- Body of a sealed pneumatic gripper, in grit and coolant; 600 a year. Datum: centre of the underside, x along jaw travel, front at -y, mm.
- Two jaws, 31.98 square with R7.99 corners, slide 12 along x at z 22.5. Each takes 900 N along z at its finger face, x 75 when open. A moulded wiper surrounds each.
- Piston: bore 50 on z, underside travels z 43.5 to 62.7, 8 bar. Its rod's bush needs a 22 seat below z 43.
- Cover, 69.3 x 60 x 4.9, lies on z 72: M4 at ±23, ±24.5; pin 3 at -27, -15; air ports at ±30, 18; a channel from 29, 0 to the piston's top.
- Adapter on z 77: M6 at ±41, ±23, or M5 through from below; 5 dowels at ±41, 0.
- Back bracket, z 47: M8 at x ±41, 5 dowels at ±31.
- Lid, 46 square, over a 16 opening below: M3 at ±18.
- Front: two G1/8 hoses, A (left) to close the jaws and B (right) to open them, 4 mm magnetic switches, G1/8 vent, label.
- Switch brackets on both flanks, x ±50: M3 at y 8, z 55 and 62.

Cylinder and jaw guide sit in one block, so no joint can shift the piston's axis against the jaws. I mill it from 7075-T6. The guide runs right through with one outline, 32 square with R8 corners, so a broach can cut it. Hard anodising then gives both guide and bore a wearing face. The coat grows 0.015 on each face and the program has the coated sizes, so before it I cut the guide 32.03 square and the bore to 50.03.

Walls up to 14 thick beside the guide tie its roof to its floor: 900 N at x 75 puts more than 900 N on the guide's outer end. Between guide and cylinder 4.5 remains, which holds the bush. Each end has a seat 4.2 deep, undercut so that the wiper snaps in.

Above z 45 the body narrows from 124 to 100 long, since only the jaws need the length. Air reaches the piston's underside by a drilling beside the bore and a 1.2 slit just above the floor. The bore's mouth widens at 20 degrees so the piston's ring enters uncut. The switches slide in undercut slots of 4.2.

The part in CadQuery (millimetres):

```python
"""Housing."""

import math
import cadquery as cq

M3 = (3, 0.5, 2.5)
M4 = (4, 0.7, 3.3)
M5 = (5, 0.8, 4.2)
M6 = (6, 1, 5.1)
G18 = (9.728, 0.907, 8.8)  # G1/8 to ISO 228
POINT = 140  # angle of the drills' points
BREAK = 0.3  # broken edges and mouths of holes
SEAL_LEAD = math.tan(math.radians(20))  # slope of the lead-ins that an O-ring passes, to ISO 3601-2
LENGTH = 124
DEPTH = 60
HEIGHT = 77
STEP_Z = 45
CYLINDER_LENGTH = 100
EDGE_R = 2
SLOT_W = 69.5  # the cover lies in this slot
SLOT_Z = HEIGHT - 5
MOUNT_X = 41
MOUNT_Y = 23
MOUNT_THREAD = 10
MOUNT_BORE_D = 9.5
MOUNT_BORE_DEPTH = 32
DOWEL_D = 5
DOWEL_DEPTH = 8
DOWEL_DRILL = DOWEL_D - 0.2
DOWEL_DRILLED = DOWEL_DEPTH + 1
CROSS_Z = 47
CROSS_D = 8.5
CROSS_BORE_D = 13.5
CROSS_BORE_DEPTH = 33
BACK_DOWEL_X = 31
PORT_X = 31
PORT_Z = 64
PORT_MOUTH = 0.15
PORT_THREAD = 8
PORT_DRILLED = 11
PLUG_THREAD = 6.5
RISER_D = 3  # drillings from the slot down to the galleries
FEED_X = 30  # ports in the cover, for a feed without hoses
FEED_Y = 18
DROP = (-FEED_X, 8)  # the plugged drilling that takes the air of port A down beside the bore
SLIT_D = 22  # a keyseat cut lets it under the piston
SLIT_W = 1.2  # stays under the guide band
SLIT_R = 20.5  # from the piston's axis to the middle of the cut
RISER_B_X = 29  # takes the air of port B up, inside the cover's ring
RISER_B_Z = PORT_Z - 2
SENSOR_X = 14
SENSOR_D = 4.2  # a switch still slides in it after anodising
SENSOR_LEAD = 0.2
SENSOR_Y = -DEPTH / 2 + 2.4
SENSOR_MOUTH = 3.175  # a 1/8 inch cutter's width
SENSOR_END_Z = 42
BRACKET_Y = 8
BRACKET_ZS = (55, 62)
BRACKET_THREAD = 5
BRACKET_DRILLED = 7
VENT_RECESS_D = 20
VENT_RECESS_DEPTH = 5
LABEL_X = 30
LABEL_W = 20
LABEL_H = 18
LABEL_R = 2
LABEL_T = 0.5
BORE = 50
BORE_LEAD = 1.8  # its mouth is wider than the piston's ring
FLOOR_Z = 43
SLIT_Z = FLOOR_Z + 0.1
BUSH_SEAT = 22
CORD = 1.5
RING_SEAT = 0.8 * CORD
RING_GROOVE_W = 1.984  # of a stock cutter
FEED_RING = (5, CORD)
FEED_SEAT_D = FEED_RING[0] + 2 * CORD
LID_RING = (20, CORD)
COVER_SCREW_X = 23
COVER_SCREW_Y = 24.5
COVER_THREAD = 9.5
COVER_DRILLED = 12
PIN = (-27, -15)  # locates the cover, which won't seat with its channel away from the riser
PIN_D = 3
PIN_DEPTH = 4  # in the housing
PIN_DRILL = PIN_D - 0.2
PIN_DRILLED = PIN_DEPTH + 0.6
JAW_Z = 22.5
GUIDE = 32  # a rounded square
GUIDE_R = 8
SEAL_MOUTH = 2.5
SEAL_UNDERCUT = 3.5
SEAL_COLLAR = 1.2
SEAL_DEPTH = 4.2
WINDOW_D = 16
LID = 46  # square
LID_R = 5
LID_T = 3.04  # stock sheet
LID_PROUD = 0.5  # the gripper stands on its lid
LID_GAP = 0.2
LID_RECESS = LID_T - LID_PROUD
LID_SCREW_AT = 18  # from the middle, both ways
LID_THREAD = 6
LID_DRILLED = 8


def pair(x, y=0):
    return [(-x, y), (x, y)]


def corners(x, y):
    return [(-x, -y), (x, -y), (x, y), (-x, y)]


MOUNTS = corners(MOUNT_X, MOUNT_Y)
COVER_SCREWS = corners(COVER_SCREW_X, COVER_SCREW_Y)
LID_SCREWS = corners(LID_SCREW_AT, LID_SCREW_AT)
FEEDS = pair(FEED_X, FEED_Y)
SLIT = tuple(v * SLIT_R / math.hypot(*DROP) for v in DROP)
SENSORS = pair(SENSOR_X, SENSOR_Y)
FRONT = cq.Workplane(cq.Plane((0, -DEPTH / 2, 0), (1, 0, 0), (0, -1, 0)))
BACK = cq.Workplane(cq.Plane((0, DEPTH / 2, 0), (-1, 0, 0), (0, 1, 0)))
TOP = cq.Workplane("XY", origin=(0, 0, HEIGHT))
SLOT = cq.Workplane("XY", origin=(0, 0, SLOT_Z))
FAR = cq.Workplane(cq.Plane((0, 0, 0), (1, 0, 0), (0, 0, -1)))
ENDS = [cq.Workplane(cq.Plane((s * LENGTH / 2, 0, JAW_Z), (0, s, 0), (s, 0, 0))) for s in (1, -1)]
ON_FLOOR = (True, True, False)


def point_length(d):
    return d / 2 / math.tan(math.radians(POINT / 2))


def turned(outline):
    """A solid of revolution about z from (radius, z) corners."""
    return cq.Workplane("XZ").polyline(outline).close().revolve(360, (0, 0, 0), (0, 1, 0))


def drill(face, places, *steps, mouth=BREAK, point=True):
    """Stepped holes to cut, each step a (diameter, depth), at each place on a face."""
    r = steps[0][0] / 2
    outline, top = [(0, 0)] + [(r + mouth, 0)] * bool(mouth), mouth
    for d, depth in steps:
        outline += [(d / 2, -top), (d / 2, -depth)]
        top = depth
    outline.append((0, -top - point * point_length(steps[-1][0])))
    hole = turned(outline).val()
    return face.pushPoints(places).eachpoint(lambda loc: hole.moved(loc), True)


def tap(face, places, thread, depth, drilled):
    return drill(face, places, (thread[0], depth), (thread[2], drilled))


def rounded(width, height, r):
    return cq.Sketch().rect(width, height).vertices().fillet(r)


def guide_outline(wider=0):
    return rounded(GUIDE + 2 * wider, GUIDE + 2 * wider, GUIDE_R + wider)


# Cylinder section with the cover's slot, edges broken
housing = (
    cq.Workplane("XY", origin=(0, 0, STEP_Z))
    .box(CYLINDER_LENGTH, DEPTH, HEIGHT - STEP_Z, centered=ON_FLOOR)
    .cut(SLOT.box(SLOT_W, DEPTH, HEIGHT, centered=ON_FLOOR))
    .edges()
    .filter(lambda e: (abs(e.Center().y) > 1 and e.Center().z > STEP_Z + 1) or e.Center().z > HEIGHT - 1)
    .chamfer(BREAK)
)

# Jaw section, rounded at its upright and far edges
block = cq.Workplane("XY").box(LENGTH, DEPTH, STEP_Z, centered=ON_FLOOR).edges("|Z or <Z").fillet(EDGE_R)
housing = housing.union(block)

# Guide, and a seal seat with an undercut in each end
housing = housing.cut(ENDS[0].placeSketch(guide_outline()).extrude(-LENGTH))
for end in ENDS:
    housing = housing.cut(end.placeSketch(guide_outline(SEAL_MOUTH)).extrude(-SEAL_DEPTH))
    for face, wider in ((end, SEAL_MOUTH), (end.workplane(offset=-SEAL_DEPTH), 0)):
        housing = housing.cut(
            face.placeSketch(
                guide_outline(wider + BREAK),
                guide_outline(wider).moved(cq.Location(cq.Vector(0, 0, -BREAK))),
            ).loft()
        )
    housing = housing.cut(
        end.workplane(offset=-SEAL_COLLAR)
        .placeSketch(guide_outline(SEAL_UNDERCUT))
        .extrude(SEAL_COLLAR - SEAL_DEPTH)
    )
    flank = end.workplane(offset=(CYLINDER_LENGTH - LENGTH) / 2)
    brackets = [(end.plane.xDir.y * BRACKET_Y, z - JAW_Z) for z in BRACKET_ZS]
    housing = housing.cut(tap(flank, brackets, M3, BRACKET_THREAD, BRACKET_DRILLED))

# Far face: window, lid recess with the groove of its ring, counterbores of the through bolts
lid_seat = FAR.workplane(offset=-LID_RECESS)
lid_ring_r = sum(LID_RING) / 2
housing = (
    housing.cut(
        FAR.placeSketch(rounded(LID + 2 * LID_GAP, LID + 2 * LID_GAP, LID_R + LID_GAP)).extrude(-LID_RECESS)
    )
    .cut(drill(lid_seat, [(0, 0)], (WINDOW_D, JAW_Z - LID_RECESS), point=False))
    .cut(
        lid_seat.circle(lid_ring_r + RING_GROOVE_W / 2)
        .circle(lid_ring_r - RING_GROOVE_W / 2)
        .extrude(-RING_SEAT)
    )
    .cut(tap(lid_seat, LID_SCREWS, M3, LID_THREAD, LID_DRILLED))
    .cut(drill(FAR, MOUNTS, (MOUNT_BORE_D, MOUNT_BORE_DEPTH), (M6[2], HEIGHT), point=False))
)

# Cylinder bore and the seat of the rod bush
bore = turned(
    [
        (0, SLOT_Z),
        (BORE / 2 + BORE_LEAD * SEAL_LEAD, SLOT_Z),
        (BORE / 2, SLOT_Z - BORE_LEAD),
        (BORE / 2, FLOOR_Z),
        (0, FLOOR_Z),
    ]
)
bore_floor = cq.Workplane("XY", origin=(0, 0, FLOOR_Z))
housing = housing.cut(bore).cut(drill(bore_floor, [(0, 0)], (BUSH_SEAT, FLOOR_Z - JAW_Z), point=False))

# Mounting face, and the cover's threads and pin
housing = (
    housing.cut(drill(TOP, MOUNTS, (M6[0], MOUNT_THREAD), mouth=2 * BREAK, point=False))
    .cut(drill(TOP, pair(MOUNT_X), (DOWEL_D, DOWEL_DEPTH), (DOWEL_DRILL, DOWEL_DRILLED)))
    .cut(tap(SLOT, COVER_SCREWS, M4, COVER_THREAD, COVER_DRILLED))
    .cut(drill(SLOT, [PIN], (PIN_D, PIN_DEPTH), (PIN_DRILL, PIN_DRILLED)))
)

# Air: ports, galleries to the back, risers, and the way under the piston
housing = (
    housing.cut(
        drill(FRONT, pair(PORT_X, PORT_Z), (G18[0], PORT_THREAD), (G18[2], PORT_DRILLED), mouth=PORT_MOUTH)
    )
    .cut(tap(BACK, pair(PORT_X, PORT_Z), M5, PLUG_THREAD, DEPTH - PORT_DRILLED))
    .cut(drill(SLOT, FEEDS, (FEED_SEAT_D, RING_SEAT), (RISER_D, SLOT_Z - PORT_Z), mouth=0))
    .cut(drill(SLOT, [(RISER_B_X, 0)], (RISER_D, SLOT_Z - RISER_B_Z), mouth=0))
    .cut(tap(SLOT, [DROP], M5, PLUG_THREAD, SLOT_Z - SLIT_Z))
    .cut(cq.Workplane("XY", origin=(*SLIT, SLIT_Z)).circle(SLIT_D / 2).extrude(SLIT_W))
)

# Cross holes, with dowel holes on the back
housing = (
    housing.cut(drill(FRONT, pair(MOUNT_X, CROSS_Z), (CROSS_BORE_D, CROSS_BORE_DEPTH), point=False))
    .cut(drill(BACK, pair(MOUNT_X, CROSS_Z), (CROSS_D, DEPTH - CROSS_BORE_DEPTH), point=False))
    .cut(drill(BACK, pair(BACK_DOWEL_X, CROSS_Z), (DOWEL_D, DOWEL_DEPTH), (DOWEL_DRILL, DOWEL_DRILLED)))
)

# C-slots
housing = housing.cut(
    drill(SLOT, SENSORS, (SENSOR_D, SLOT_Z - SENSOR_END_Z - SENSOR_MOUTH / 2), mouth=SENSOR_LEAD)
).cut(
    FRONT.pushPoints(pair(SENSOR_X, SENSOR_END_Z + HEIGHT / 2))
    .slot2D(HEIGHT, SENSOR_MOUTH, 90)
    .extrude(-(DEPTH / 2 + SENSOR_Y))
)

# Vent recess with its thread into the jaw chamber, and the label's pocket with its rim broken
label = cq.Workplane(cq.Plane((LABEL_X, -DEPTH / 2, JAW_Z), (1, 0, 0), (0, -1, 0)))
housing = (
    housing.cut(
        drill(FRONT, [(0, JAW_Z)], (VENT_RECESS_D, VENT_RECESS_DEPTH), (G18[0], DEPTH / 2), point=False)
    )
    .cut(label.placeSketch(rounded(LABEL_W, LABEL_H, LABEL_R)).extrude(-LABEL_T))
    .cut(
        label.placeSketch(rounded(LABEL_W + 2 * BREAK, LABEL_H + 2 * BREAK, LABEL_R + BREAK))
        .extrude(-BREAK, taper=45)
    )
)

result = housing
```
